A 22 mm torch cable runs through the middle of a robot's forearm joint and twists as the joint turns ±150°; this part separates it from four motor leads that are coiled round it and close to a radius of 13.1 mm. From the face of a fixed plastic collar, a 25.91 mm seat ends at a shoulder 14 mm behind, and a turning plastic bush, its face 219 mm ahead, has a 26.3 mm seat that ends 14 mm further on. Both continue beyond their shoulders with 24 mm bores. Each seat is 7 mm long, and a 20.5 mm wide window for the leads cuts through one side of seat and bore; 300 joints are built a year.

The cable needs room to twist inside, and the coil leaves a radius of only 13.1 mm outside. A 26 × 1 mm tube uses that space: its 24 mm bore gives the cable 1 mm all round and meets bores of the same size at both ends. Its end edges aren't quite covered, though: at the bush there are a 1 mm gap and a step of up to 0.28 mm, and the windows bare part of the edge at both ends. Both edges are therefore rounded inside to 0.3 mm, which the model leaves out.

I choose stainless steel 304, since a bare, smooth wall touches moving jackets on both sides. Stock tube is cut to length and its ends are deburred and rounded by hand.

One end is pressed into the collar, with 0.09 mm of interference, and stays still. Stock tube can be 0.13 mm over or under its 26 mm, which could leave it loose, so each batch is measured and the collar's seat is bored 0.09 mm under it. The bush turns on the other with 0.3 mm of play, or 0.17 to 0.43 mm as the tube varies. From shoulder to shoulder there are 219 + 14 + 14 = 247 mm; at 246 mm the tube keeps 1 mm of end play and doesn't brake the joint.

The model, in CadQuery:

```python
"""Guide tube. Carries the torch cable through the forearm joint, J4, and parts it from the motor leads, which are coiled round the tube.
z = 0 is the end in the bush; the other end, at z = 246, meets the collar's shoulder."""

import cadquery as cq

J4_BACK = -22
J4_OUTPUT_X = -238
GUIDE_BORE = 24
GUIDE_D = 26
SHEET_T = 3
GUIDE_SEAT = 14

GUIDE_L = J4_BACK + SHEET_T - J4_OUTPUT_X + 2 * GUIDE_SEAT - 1  # this tube's length, 1 short of the distance from shoulder to shoulder

result = cq.Workplane("XY").circle(GUIDE_D / 2).circle(GUIDE_BORE / 2).extrude(GUIDE_L)
```
